**Engine foot that also props a beam**

A V16 diesel of 5.7 t stands on four rubber mounts. At its flywheel end the two feet also support a beam with the air cleaners. Heights are from the crankshaft, sideways distances from the engine's pad.

- Pad: upright, with four M20 threads 65 mm to each side of its middle, at heights -70 and +100.
- Mount: top at -500, with an upright M20 thread 100 out from the pad, on the pad's middle line.
- Beam: 100 wide, underside at +560. It runs straight out from the engine, 20 to 120 from the pad's middle toward the flywheel.
- Rib: a separate stiffener, welded to the flywheel-side edge from -420 to +140.
- Loads: 14 kN of weight, rising to 28 kN in a sideways shock of 0.8 g, with 11.2 kN across (centre of mass at about +150, by estimate). The beam adds about 0.7 kN.
- Warm, oily engine room; 120 a year.

One strip of 25 mm S235 plate, folded once, makes both foot and upright, so no weld lies in the corner that carries the engine. For 120 a year a heavy brake does it without tooling.

The inside radius is 50 mm, twice the thickness. The foot is flat from 75 mm outward, so the head of the mount's bolt, at 100, clears the bend by about 8 mm.

At the corner, 28 kN acts 87.5 mm from the middle of the plate. Over a section modulus of 20.8 cm³ that is 118 MPa. The sideways force has a longer lever, 430 mm up to the lower bolts, and alone would bring the plate, less its bolt holes, to 296 MPa, above its yield. Hence the rib, and the straight edge left for it.

A width of 200 mm leaves 24 mm of metal outside the 22 mm bolt holes, and puts 80 mm of the upright's top under the beam. The upright rises to +560 to meet it.

The model, in FreeCAD:

```python
"""Tall engine bracket. At the flywheel end it rises to carry the air cleaners' beam."""

import math

import FreeCAD as App
import Part
from FreeCAD import Vector


def both(half):
    return (-half, half)


def grid(us, vs):
    return [(u, v) for u in us for v in vs]


CLEAR = {5: 5.5, 6: 6.6, 8: 9, 10: 11, 12: 13.5, 16: 17.5, 20: 22, 24: 26}
SKID_Y = 520
FOOT_Z = -500  # underside of the engine's and the alternator's feet
FOOT_BOLT = (20, 50)
FOOT_THICK = 25
BRACKET_Y = 420
BRACKET_WIDE = 200
BRACKET_HOLES = grid(both(65), (-70, 100))
CLEANER_BEAM_Z = 560


def folded(x, toe, bottom, top, thick, length, inner):
    """Bent sheet: a foot from y = toe and a wall up to top, with their outer faces at z = bottom and y = 0."""
    outer = inner + thick
    y, z = -outer, bottom + outer  # centre of the bend

    def point(v, w):
        return Vector(x, v, w)

    def bend(radius):
        middle = radius * math.sqrt(0.5)
        return Part.Arc(point(y, z - radius), point(y + middle, z - middle), point(y + radius, z)).toShape()

    def line(a, b):
        return Part.LineSegment(point(*a), point(*b)).toShape()

    profile = Part.Wire([
        line((toe, bottom), (y, bottom)),
        bend(outer),
        line((0, z), (0, top)),
        line((0, top), (-thick, top)),
        line((-thick, top), (-thick, z)),
        bend(inner),
        line((y, bottom + thick), (toe, bottom + thick)),
        line((toe, bottom + thick), (toe, bottom)),
    ])
    return Part.Face(profile).extrude(Vector(length, 0, 0))


top = CLEANER_BEAM_Z

part = folded(-BRACKET_WIDE / 2, BRACKET_Y - SKID_Y - 90, FOOT_Z, top, FOOT_THICK, BRACKET_WIDE, 2 * FOOT_THICK)

radius = CLEAR[FOOT_BOLT[0]] / 2
holes = [Part.makeCylinder(radius, FOOT_THICK, Vector(x, 0, z), Vector(0, -1, 0)) for x, z in BRACKET_HOLES]
holes.append(Part.makeCylinder(radius, FOOT_THICK, Vector(0, BRACKET_Y - SKID_Y, FOOT_Z)))

result = part.cut(holes)
Part.show(result)
```
